The left fork joins a braked prosthetic knee to the shin. Datum: knee axis at mid-leg; x back, z up, y outward; angles from up toward the back.

- Brake: face at y 15, pilot 15 × 2; on 15.2 radius, M3 rods at 0, 120, 240° and 3 mm dowels at ±30, ±60, ±150°. A 2.3 mm lead in a 4 mm bush leaves 11.4 below the axis.
- Bearing: 40 bore, y 15–22.
- Thigh housing: 58 round, 44 wide; stops on the fork at 156°, and in front 3.5° below level, out to 36.5 radius.
- Shin frame: y up to 22.5, below z −47; M5 at x −8, 7 and z −60, −83.
- Lock pin: 14 mm, x −13.5, z −35. A lug (34.5 radius, y 7.5–12.5) presses it forward. When it is locked, its 16 mm button rests on the fork at y 24.5 and its thick end reaches in to y 7. The housing's cam (34.65 radius, out to y 12.5) swings past too.
- Cover (x, z): 6 mm clips (−24, −9), (8, −24.2); pegs (−22, −20), (8, −42).

Loads: 45 N m braking, 78 N m at toe-off, and 6.4 kN on the bearing with the wearer's whole weight on the flexion stop. 300 yearly.

One piece has to hold the bearing, both stops and the lock pin in line, so it is milled from 7075-T6.

The leg is a 5 mm plate, 32 mm wide at the screws. Across the upper screw row, toe-off gives about 78,000 × 16 / 9,300 = 134 MPa. The wearer's whole weight on the flexion stop, 34 mm from the axis, bends the fork with up to 6,400 × 34 = 218,000 N mm. That is at most 375 MPa at the screws, and 7075-T6 yields at about 500. The hub is 40.01 mm for a light press in the bearing, with a 43 mm shoulder.

A 36 mm pocket leaves a 4 mm web. The rod nuts reach 18.4 mm from the axis, so 8 mm hollows in the pocket's wall make room for them and their driver; the hub is 0.8 mm thick there. The dowels carry the braking: 45 / (6 × 0.0152) = 490 N each, about 45 MPa on the web, so the rods only clamp.

Inside the plate a rib from y 13 carries both stop faces. A cradle reaches on to y 7 and backs the lock pin right where the lug presses. Without it the pin would stand out from the fork as a cantilever. The cradle is hollowed to 35.2 mm radius, so the lug passes with 0.7 mm to spare and the cam with 0.55 mm. A slot from the pilot bore lets the lead through.

The model, in OpenSCAD:

```openscad
// Left fork. It is drawn with y outward and mirrored at the end, so the finished part lies at negative y.

$fn = 96;
FINE = 192;  // facets of the large circles
eps = 0.01;

KNEE_FLEXION = 120;
LEAD_IN = 0.4;

// A point of the side view (x, z); the angle runs from straight up toward the heel.
function polar(radius, angle) = radius * [sin(angle), cos(angle)];

// A point of the side view, turned so that the top goes toward the heel.
function turned(point, angle) = [
    point[0] * cos(angle) + point[1] * sin(angle),
    point[1] * cos(angle) - point[0] * sin(angle)
];

STACK_HALF = 10;
HOUSING_HALF = 22;
SPLINE_BORE = 25.6;
PLATE_T = 5;
PILOT_D = 15;
CORE_D = 20;
ROD_D = 3;
ROD_R = 15.2;
NUT_ROOM = 8;
RODS = [for (a = [0, 120, 240]) polar(ROD_R, a)];
DOWEL_SLIP = 3.08;
BRAKE_DOWELS = [for (hand = [-1, 1], a = [30, 60, 150]) polar(ROD_R, hand * a)];
LEAD_ANGLE = 180;
LEAD_R = (CORE_D + SPLINE_BORE) / 4;
LEAD_BUSH = [2.4, 4];
LEAD_HOLE = polar(LEAD_R, LEAD_ANGLE);
BEARING_D = 40;
BEARING_Y = STACK_HALF + PLATE_T;
BEARING_HUB = BEARING_D + 0.01;
STOP_REACH = 36.5;
STOP_GIVE = 3.5;  // the pad gives so many degrees, or 2 mm; then the forks' metal carries the wearer
STOP_CORNER = 2.1;
FLEXION_FACE = 36;  // the housing's flexion stop is radial, at this angle from straight up while the leg is straight; its lever is 34 mm
LUG_R = 34.5;
INSIDE_R = 3.2;  // inside corners left by the 6 mm cutter
FORK_IN = 22.5;
FORK_OUT = 27.5;
FORK_R = 22.5;
FORK_END = -92;
FORK_WEB = 19;
FORK_POCKET = 36;
FORK_SHOULDER = 43;
SADDLE_Y = 13;
SADDLE_R = 29.5;
FORK_SCREWS = [for (x = [-8, 7], z = [-60, -83]) [x, z]];
PEGS = [[-24, -9], [8, -24.2]];
PEG_D = 6;
PEG_ROOM = 7.5;
PEG_LEDGE = 25.5;
DOWELS = [[-22, -20], [8, -42]];  // they locate a side cover and take its knocks, so the clips, in PEGS, only hold it on
DOWEL_DEPTH = 3;
FRAME_HALF = 15;
FRAME_TOP = -47;
LOCK_AT = [-13.5, -35];
LOCK_TRAVEL = 6;
BUTTON_D = 16;
LOCK_D = 14;
LOCK_NECK = [-13, 7.5];
LOCK_SEAT = 24.5;
CRADLE_Y = -LOCK_NECK[0] - LOCK_TRAVEL;  // it reaches in as far as the closed lock's thick end
CRADLE_R = LUG_R + 0.7;
CRADLE_TOP = -27;
CRADLE_REAR = -11;

function unit(v) = v / norm(v);

// The arc that rounds corner p between its neighbours a and b.
function corner_arc(a, p, b, r, steps = 16) =
    let (
        u = unit(a - p),
        v = unit(b - p),
        half = acos(u * v) / 2,
        centre = p + unit(u + v) * r / sin(half),
        from = p + u * r / tan(half) - centre,
        start = atan2(from[1], from[0]),
        turn = (cross(-u, v) > 0 ? 1 : -1) * (180 - 2 * half)
    )
    [for (k = [0 : steps])
        let (t = start + turn * k / steps)
        centre + r * [cos(t), sin(t)]];

// A polygon; a third number rounds that corner.
module outline(points) {
    n = len(points);
    xy = [for (p = points) [p[0], p[1]]];
    polygon([for (i = [0 : n - 1])
        each len(points[i]) > 2
            ? corner_arc(xy[(i + n - 1) % n], xy[i], xy[(i + 1) % n], points[i][2])
            : [xy[i]]]);
}

// Extrudes a side view (x, z) from y0 to y1.
module side(y0, y1) {
    translate([0, y1, 0])
        rotate([90, 0, 0])
            linear_extrude(y1 - y0)
                children();
}

module bores(diameter, places, y0, y1) {
    side(y0, y1)
        for (p = places)
            translate(p)
                circle(d = diameter, $fn = diameter > 30 ? FINE : $fn);
}

// Places a piece at a point of the side view, with its z outward.
module outward(at, y) {
    translate([at[0], y, at[1]])
        rotate([-90, 0, 0])
            children();
}

// A hole for a countersunk screw of size d, down from z = 0.
module countersink(d, depth) {
    hole = 1.1 * d;
    head = 2.24 * d;
    rotate_extrude()
        polygon([
            [0, eps], [head / 2 + eps, eps], [hole / 2, (hole - head) / 2],
            [hole / 2, -depth - eps], [0, -depth - eps]
        ]);
}

// The chamfer at the mouth of a hole that goes up from z = 0.
module mouth(d, size = LEAD_IN) {
    translate([0, 0, -eps])
        cylinder(h = size + eps, r1 = d / 2 + size + eps, r2 = d / 2);
}

FORK_FRONT = [[1 - STOP_REACH, 0, 0.5], [-34, -12, 20], [-26, -30, 20]];

module fork_outline() {
    // the inside corners between leg and disc are rounded
    offset(r = -INSIDE_R)
        offset(delta = INSIDE_R)
            union() {
                outline(concat(FORK_FRONT, [
                    [-25, FRAME_TOP - 1, 4], [-17, -58, 8], [-17, FORK_END, 6],
                    [FRAME_HALF, FORK_END, 6], [FRAME_HALF, 0]
                ]));
                circle(FORK_R, $fn = FINE);
            }
}

// The rib under the housing: extension stop in front, flexion stop behind, and the seat on the shin frame.
module saddle_outline() {
    stop = FLEXION_FACE + KNEE_FLEXION;
    intersection() {
        fork_outline();
        offset(r = STOP_CORNER)
            offset(delta = -STOP_CORNER)
                difference() {
                    polygon([
                        turned([-45, 0], -STOP_GIVE), [-45, FRAME_TOP],
                        [FRAME_TOP * tan(stop), FRAME_TOP], [0, 0]
                    ]);
                    circle(SADDLE_R, $fn = FINE);
                }
    }
}

// The left fork's cradle backs the lock pin where the lug presses on it; lug and cam pass inside it.
module cradle_outline() {
    difference() {
        intersection() {
            translate([-45, FRAME_TOP])
                square([CRADLE_REAR + 45, CRADLE_TOP - FRAME_TOP]);
            fork_outline();
        }
        circle(CRADLE_R, $fn = FINE);
    }
}

// The coil's plug goes through the pilot bore, and its lead then slips into this notch.
module lead_notch() {
    hull()
        for (p = [polar(LEAD_R - 5, LEAD_ANGLE), LEAD_HOLE])
            translate(p)
                circle(d = LEAD_BUSH[1] + 0.2);
}

module hub() {
    rotate([-90, 0, 0])
        rotate_extrude($fn = FINE)
            polygon([
                [0, BEARING_Y],
                [BEARING_HUB / 2 - LEAD_IN, BEARING_Y],
                [BEARING_HUB / 2, BEARING_Y + LEAD_IN],
                [BEARING_HUB / 2, HOUSING_HALF],
                [FORK_SHOULDER / 2, HOUSING_HALF],
                [FORK_SHOULDER / 2, FORK_IN],
                [0, FORK_IN]
            ]);
}

mirror([0, 1, 0])
    difference() {
        union() {
            side(FORK_IN, FORK_OUT) fork_outline();
            side(SADDLE_Y, FORK_IN) saddle_outline();
            side(CRADLE_Y, SADDLE_Y) cradle_outline();
            hub();
        }
        bores(FORK_POCKET, [[0, 0]], FORK_WEB, FORK_OUT + eps);
        bores(PILOT_D, [[0, 0]], 0, FORK_OUT + eps);
        bores(ROD_D + 0.1, RODS, 0, FORK_OUT + eps);
        bores(LOCK_D, [LOCK_AT], 0, FORK_OUT + eps);
        bores(BUTTON_D + 1, [LOCK_AT], LOCK_SEAT, FORK_OUT + eps);
        bores(PEG_D, PEGS, FORK_IN - eps, FORK_OUT + eps);
        bores(PEG_ROOM, PEGS, FORK_IN - eps, PEG_LEDGE);
        bores(PEG_D, DOWELS, FORK_OUT - DOWEL_DEPTH, FORK_OUT + eps);
        bores(DOWEL_SLIP, BRAKE_DOWELS, 0, FORK_OUT + eps);
        bores(NUT_ROOM, RODS, FORK_WEB, FORK_OUT + eps);
        for (p = BRAKE_DOWELS)
            outward(p, BEARING_Y) mouth(DOWEL_SLIP);
        for (p = FORK_SCREWS)
            outward(p, FORK_OUT) countersink(5, FORK_OUT - FORK_IN);
        side(0, FORK_OUT + eps) lead_notch();
    }
```
